A mobile show robot has its rear controls behind a window in its curved skirt. This part holds them. Heights are from the top of the robot's floor plate.

- Floor plate: two M5 threads, 50 mm apart. The controls' mounting face stands upright, 32 mm outward of the screw line.
- Stop button: M22 barrel, centre 149 mm up, on the middle line.
- Fuse holder (M15) and charge socket (M16): 95 mm up, 16 mm to either side. Their nuts need access from behind.
- Skirt window: 76 wide, 104 high, centred 127 mm up. Nothing behind the part may show through it.
- Room: a hoop curves past at 222 mm radius, about an upright axis 216 mm behind the mounting face.
- Load: a 250 N blow straight in on the stop button.
- Humid air and splashes.
- Five a year.

The blow decides this part. 250 N acting 147 mm above the middle of the foot makes 37 N m, and the foot has to take it at its bolt line. I make an L from one strip of 5052 aluminium, laser-cut and bent once, because this alloy bends without cracking and needs no weld.

At 90 mm wide, 79 mm remain beside the two bolt holes. With 5 mm thickness the stress is 111 MPa against a yield of about 190. A 4 mm sheet would reach 174 MPa, too close. The inside bend radius is 8 mm.

The width covers the 76 mm window with 7 mm to spare on each side and still clears the curved hoop. The face rises to 189 mm, 10 mm above the window's top edge. The three control holes are 0.2 to 0.3 mm over their threads. Paint protects the panel from damp and makes the controls easy to find.

The part in CadQuery (millimetres):

```python
"""Service panel."""

import cadquery as cq

CLEAR = {2.5: 2.9, 3: 3.4, 4: 4.5, 5: 5.5, 6: 6.6}
SERVICE_W = 90
SERVICE_T = 5
SERVICE_R = 8
SERVICE_FOOT = 31
SERVICE_BOLTS = (12, 50)
STOP_Z = 268
FUSE_Z = 214
FUSE_Y = 16
STOP_HOLE = 22.3
FUSE_HOLE = 15.2
SOCKET_HOLE = 16.2
FLOOR_Z = 115
FLOOR_T = 4
FLOOR_TOP = FLOOR_Z + FLOOR_T

SERVICE_HOLES = [(SERVICE_BOLTS[0], y * SERVICE_BOLTS[1] / 2) for y in (-1, 1)]
SERVICE_PARTS = [(STOP_Z, 0, STOP_HOLE), (FUSE_Z, -FUSE_Y, FUSE_HOLE), (FUSE_Z, FUSE_Y, SOCKET_HOLE)]


def make_service_panel():  # takes a blow of 250 N on the stop button
    bend_z = SERVICE_R + SERVICE_T
    front = SERVICE_FOOT + bend_z
    back = front - SERVICE_T
    top = bend_z + STOP_Z + 27 - FLOOR_TOP
    panel = (
        cq.Workplane("XZ")
        .moveTo(0, 0)
        .lineTo(SERVICE_FOOT, 0)
        .tangentArcPoint((front, bend_z), relative=False)
        .lineTo(front, top)
        .lineTo(back, top)
        .lineTo(back, bend_z)
        .tangentArcPoint((SERVICE_FOOT, SERVICE_T), relative=False)
        .lineTo(0, SERVICE_T)
        .close()
        .extrude(SERVICE_W / 2, both=True)
    )
    panel = (
        panel.copyWorkplane(cq.Workplane("XY", origin=(0, 0, SERVICE_T)))
        .pushPoints(SERVICE_HOLES)
        .hole(CLEAR[5])
    )
    for z, y, d in SERVICE_PARTS:
        panel = (
            panel.copyWorkplane(cq.Workplane("YZ", origin=(front, 0, 0)))
            .pushPoints([(y, z - FLOOR_TOP)])
            .hole(d)
        )
    return panel


result = make_service_panel()
```
